- Job: a fixed tube through the hollow waist of a robot. It keeps gear grease away from the cables that run up the middle.
- Datum: the underside of the base's deck, z = 0, upward positive.
- Deck: 42 mm bore, usable from z = 1.5 to 12.5; four M4 threads on a 58 mm circle; a recess for a 42 x 2 O-ring round the bore's lower edge.
- Turning gear round the tube: 43 mm bore.
- Lip seal for a 40 mm shaft, at z = 107 to 114. It is already in place when the tube is pushed up from below.
- A turning guide surrounds the top end from z = 114.5 with a 42 mm bore. At z = 123 it narrows to a 33 mm throat, which keeps the cables off the tube's rim.
- Cable bundle: 26 mm, twisting 170° each way.
- Load: seal drag only.
- 300 a year.

The seal and the turning gear settle the outside: 40 mm runs in the lip and leaves 1.5 mm all round in the 43 mm bore. A 35 mm inside leaves 2.5 mm of wall and 4.5 mm round the cable bundle.

It is a round part with a sealing surface, so I turn it from C45. Turning marks would carry grease past the lip, so the seal's track, from z = 105 to 116, is then plunge-ground to Ra 0.2 to 0.8. A 70 x 4 flange covers the O-ring and takes four M4 screws. Above it, an 11 mm long pilot, 0.03 mm under the deck's bore, centres the tube for the seal. The tube then steps down to 40 mm.

The top tapers by 1.5 mm in radius over 3 mm, to lead it into the seal, and its outer edge is rounded to 0.3 mm. A taper of 1 mm would be too little: it would end at 38 mm, where a seal for a 40 mm shaft wants 37 mm or less, so it could cut the lip. The inside stays at 35 mm right to the top, which leaves a 1 mm rim; widened there by 1 mm in radius, it would meet the outside in a sharp edge. The tube ends at z = 122, 1 mm below the turning guide's throat, and has 1 mm all round in the guide's 42 mm bore. The lower mouth is rounded to 6 mm, because the twisting cables would chafe on a sharp edge there.

The model, in CadQuery:

```python
"""Cable sleeve. The waist's centre tube: with an O-ring on top of its flange and a lip seal round its upper end, it parts the grease from the harness."""

import cadquery as cq

CLEAR = {3: 3.4, 4: 4.5, 5: 5.5, 6: 6.6, 8: 9, 10: 11, 16: 18}

FIT = 0.03  # a pilot is this much under its bore
SLEEVE_D, SLEEVE_PILOT, SLEEVE_BORE, SLEEVE_L, SLEEVE_FLANGE, SLEEVE_FLANGE_T = 40, 42, 35, 122, 70, 4
SLEEVE_PILOT_R, SLEEVE_PILOT_L, SLEEVE_MOUTH_R = (SLEEVE_PILOT - FIT) / 2, 11, 6
SLEEVE_PROFILE = [(SLEEVE_FLANGE / 2, -SLEEVE_FLANGE_T), (SLEEVE_FLANGE / 2, 0), (SLEEVE_PILOT_R, 0), (SLEEVE_PILOT_R, SLEEVE_PILOT_L), (SLEEVE_D / 2, SLEEVE_PILOT_L + 2),
                  (SLEEVE_D / 2, SLEEVE_L - 3), (SLEEVE_D / 2 - 1.5, SLEEVE_L)]  # the taper and the rounded edge lead the top into the seal
SLEEVE_INSIDE = [(SLEEVE_BORE / 2, SLEEVE_L), (SLEEVE_BORE / 2, -SLEEVE_FLANGE_T)]

sleeve = (
    cq.Workplane("XZ")
    .polyline(SLEEVE_PROFILE + SLEEVE_INSIDE)
    .close()
    .revolve(360, (0, 0, 0), (0, 1, 0))
    .faces(">Z").edges(cq.selectors.RadiusNthSelector(1)).fillet(0.3)
    .faces("<Z").edges(cq.selectors.RadiusNthSelector(0)).fillet(SLEEVE_MOUTH_R)
    .faces("<Z").workplane(origin=(0, 0, 0))
    .polarArray(58 / 2, 45, 360, 4)
    .hole(CLEAR[4])
)

result = sleeve
```
